- Closes the opening to a vehicle's main switch and service socket. Staff open it with one hand tool.
- Datum: the vehicle's centre and the floor; x outward through the door, y across, z up, in mm.
- Skin to continue: radius 485 at z 16, leaning in 2°.
- Cover's opening: y -102 to 97 at the bottom, -99.5 to 94.5 at the top edge, z 161.5. Its upper corners are rounded by 6.5 at y -99.5 and by 10.5 at y 94.5. A round finger notch, 15 across, is let into its edge at y 95, z 115.
- It is open below, down to the chassis rim: top at z 67, rising from y 77 to z 85 at y 96, with the lower bend rounded by 22. The rim is 3.5 thick and free behind.
- The cover has an M4 threaded insert at y -92, z 154; its face is at x 465.
- A number plate, 1.2 thick, is bonded on. Its corners are (96, 85.5), (77, 67.5), (-98, 67.5) and (-95, 174), set in by 2; the second is rounded by 22 and the last by 28.
- Knocks and dust. 20,000 a year.

One screw is all that staff should have to undo, so the lower edge must hold itself. Two tongues, about 20 mm wide, hang some 5 mm down behind the chassis rim with 2 mm of room. The door is hooked in at the bottom and swung shut, and an M4 screw in the upper corner holds it.

By itself the door doesn't stand knocks: the tongues stop it only outward, and nothing but the screw keeps it from being pushed in. A push of 50 N at the far upper corner, 186 mm from the screw, pries over the edge of the 10 mm boss with 50 x 186 / 5 = 1860 N, too much for an M4 insert in plastic. The cover's designer is therefore asked for a ledge behind each upright edge of the opening, 4 mm wide and with its face 3.7 mm under the skin. The door's back lies 3.5 mm under the skin, so after 0.2 mm a push goes into the cover and not into the screw. The ledge on the screw's side ends at z 145, below the boss; the other is left open at the finger notch. The boss can't pass its ledge from below, so the door always goes in from outside. Until the cover has both ledges, the need to stand knocks is missed.

It is injection moulded in PC-ABS, 3.5 mm thick, and follows the curve and lean of the skin. Its outline keeps roughly half a millimetre from opening and rim, including the slanted corner where the rim rises. The edges taper 1°, so it leaves the mould easily.

At the screw the skin lies about 6 mm in front of the insert. A 10 mm boss fills that distance, so tightening doesn't bend the door, and the head sits in a recess. A field 0.5 mm deep places the number plate.

CAD program (build123d, mm):

```python
"""Service door."""

from functools import cache
from math import atan2, cos, degrees, radians, sin, sqrt, tan
from build123d import *

def polar(radius, angle, about=(0, 0)):
    return about[0] + radius * cos(radians(angle)), about[1] + radius * sin(radians(angle))


def slope(angle):
    return tan(radians(angle))


ENDS = FRONT, REAR = -1, 1
END_R, WIDTH, CORNER_R = 485, 690, 36
BELLY_Z = 16
LEAN, BEVEL_Z, BEVEL = 2, 170, 33
ROOF_Z, ROOF_R, ROOF_FALL = 192, 300, 2
RIM_Z = 67
WALL = 3.5
PANEL = [(-96, 85.5, 0), (-77, 67.5, 22), (98, 67.5, 0), (95, 174, 28)]  # across, height, corner radius
NUMBER_SEAT = 0.5
DOOR = [(95.5, 85.5, 0), (76.5, 67.5, 22), (-101, 67.5, 0), (-99, 161, 6), (94, 161, 10)]
DOOR_SCREW = (-92, 154)
DOOR_SEAT_X = 465
DOOR_TONGUES = (-70, 40)
TONGUE_DEPTH = 5.5
DRAFT = 1.5
CUT, KEEP = Mode.SUBTRACT, Mode.INTERSECT


def contour(corners, inset=0):
    """Lines and arcs through corners (u, v, radius), set in all round by inset."""
    points = [Vector(c[0], c[1]) for c in corners]
    hand = 1 if sum(a.cross(b).Z for a, b in zip(points, points[1:] + points[:1])) > 0 else -1
    bends = []
    for k, corner in enumerate(corners):
        before, after = (points[k] - points[k - 1]).normalized(), (points[(k + 1) % len(points)] - points[k]).normalized()
        turn = atan2(before.cross(after).Z, before.dot(after)) * hand
        inward = Vector(0, 0, hand).cross(before + after).normalized()
        at = points[k] + inward * (inset / cos(turn / 2))
        way = 1 if turn > 0 else -1
        radius = max(corner[2] - way * inset, 0.5) if len(corner) > 2 and corner[2] else 0
        run = radius * tan(abs(turn) / 2)
        bends.append((at - before * run, at + inward * (way * radius * (1 / cos(turn / 2) - 1)), at + after * run, radius))
    edges = []
    for k, (start, middle, end, radius) in enumerate(bends):
        edges.append(Edge.make_line(bends[k - 1][2], start))
        if radius:
            edges.append(Edge.make_three_point_arc(start, middle, end))
    return edges


def outline(corners, inset=0):
    return Face(Wire(contour(corners, inset)))


def lofted(sections):
    """A ruled loft through like contours, whose faces stay true planes and cones."""
    faces = [Face(Wire(sections[0])), Face(Wire(sections[-1]))]
    for lower, upper in zip(sections, sections[1:]):
        for a, b in zip(lower, upper):
            if a.geom_type == GeomType.LINE:
                faces.append(Face(Wire.make_polygon([a @ 0, a @ 1, b @ 1, b @ 0])))
            elif (b.arc_center - a.arc_center).cross(axis := (a @ 0 - a.arc_center).cross(a % 0).normalized()).length < 1e-6:
                faces.append(Face.revolve(Edge.make_line(a @ 0, b @ 0), degrees(a.length / a.radius), Axis(a.arc_center, axis)))
            else:
                faces.append(Face.make_surface_from_curves(a, b))
    return Solid(Shell(faces))


def rect(u0, u1, v0, v1, radius=0):
    return [(u0, v0, radius), (u1, v0, radius), (u1, v1, radius), (u0, v1, radius)]


def flipped(corners, u=1, v=1):
    return [(u * c[0], v * c[1], *c[2:]) for c in corners]


def pad(corners, start, end, draft=0, inset=0, plane=Plane.XY):
    """An outline extruded along the plane's normal; it narrows from start to end by the draft."""
    if draft:
        sections = [(start, inset), (end, inset + abs(end - start) * slope(draft))]
        return lofted([[plane.offset(level).location * edge for edge in contour(corners, step)] for level, step in sections])
    with BuildPart() as feature:
        extrude(plane.offset(start).location * outline(corners, inset), amount=end - start, dir=plane.z_dir)
    return feature.part


def turned(profile, at=(0, 0)):
    """A profile (radius, z, corner radius) revolved about an upright axis."""
    with BuildPart() as feature:
        revolve(Plane.XZ.location * outline(profile), Axis.Z)
    return feature.part.moved(Location((*at, 0))) if any(at) else feature.part


def boss(at, root, tip, d, draft=DRAFT):
    """A round boss or core pin, d across at its tip."""
    return turned([(0, root), (d / 2 + abs(tip - root) * slope(draft), root), (d / 2, tip), (0, tip)], at)


def end_bore(at, x0, x1, d, draft=0):
    return Plane.YZ.location * boss(at, x0, x1, d, draft)


def plan(inset, z):
    """The vehicle's outline: two straight sides between two arcs about its upright centre axis, with rounded corners."""
    side = WIDTH / 2 - CORNER_R
    centre = (sqrt((END_R - CORNER_R) ** 2 - side ** 2), side)
    bearing = degrees(atan2(side, centre[0]))
    corner = [polar(CORNER_R - inset, a, centre) for a in (bearing, (bearing + 90) / 2, 90)]
    half = [*[(x, -y) for x, y in corner[::-1]], (END_R - inset, 0), *corner, (-corner[2][0], corner[2][1])]
    edges = []
    for end in ENDS:
        points = [(end * x, end * y, z) for x, y in half]
        edges += [*[Edge.make_three_point_arc(*points[k:k + 3]) for k in (0, 2, 4)], Edge.make_line(*points[6:])]
    return edges


def lean(z):
    return (z - BELLY_Z) * slope(LEAN)


@cache
def skin(inset=0):
    """The solid body: leaning sides, a bevel and a crowned roof."""
    crease, top = BEVEL_Z - inset * slope((BEVEL + LEAN) / 2), ROOF_Z + 1 - inset
    with BuildPart() as body:
        add(lofted([plan(inset + lean(0), 0), plan(inset + lean(crease), crease), plan(inset + lean(crease) + (top - crease) * slope(BEVEL), top)]))
        add(above_cone(ROOF_R, ROOF_Z - inset, ROOF_FALL), mode=CUT)
    return body.part


def above_cone(radius, z, fall):
    """All that lies over a cone which passes through (radius, z) and falls outward."""
    inner, outer = 100, END_R + 40
    return turned([(inner, z + (radius - inner) * slope(fall)), (outer, z - (outer - radius) * slope(fall)), (outer, 300), (inner, 300)]).rotate(Axis.Z, 90)


def layer(region, outer, inner):
    """What lies in the region between two depths under the skin."""
    with BuildPart() as feature:
        add(region)
        add(skin(outer), mode=KEEP)
        add(skin(inner), mode=CUT)
    return feature.part


def end_pad(corners, start, bearing=0, inset=0, draft=0):
    """An outline on the arched end, extruded outward along a radius."""
    return pad(corners, start, END_R + 5, -draft, inset, Plane.YZ).rotate(Axis.Z, bearing)


def number_recess(bearing=0):
    with BuildPart() as recess:
        add(end_pad(flipped(PANEL, -1), 450, bearing, 1.5))
        add(skin(NUMBER_SEAT), mode=CUT)
    return recess.part


def tongue_pad(y, low=RIM_Z - 4):
    return end_pad(rect(y - 9, y + 9, low, RIM_Z + 2), 450, draft=3)


with BuildPart() as door:
    add(layer(end_pad(DOOR, 450, inset=-0.4, draft=-1), 0, WALL))
    for y in DOOR_TONGUES:  # tongues that hook behind the chassis rim
        add(layer(tongue_pad(y), WALL, TONGUE_DEPTH + 2.5).cut(end_pad(rect(y - 20, y + 20, 50, RIM_Z + 0.1), 450).cut(skin(TONGUE_DEPTH))))
    add(end_bore(DOOR_SCREW, DOOR_SEAT_X + 4.5, DOOR_SEAT_X, 10, 2))
    add([number_recess(), end_bore(DOOR_SCREW, 455, END_R, 4.5)], mode=CUT)
    add(end_bore(DOOR_SCREW, END_R, DOOR_SEAT_X + 3.5, 8.4, 1), mode=CUT)

result = door.part
```
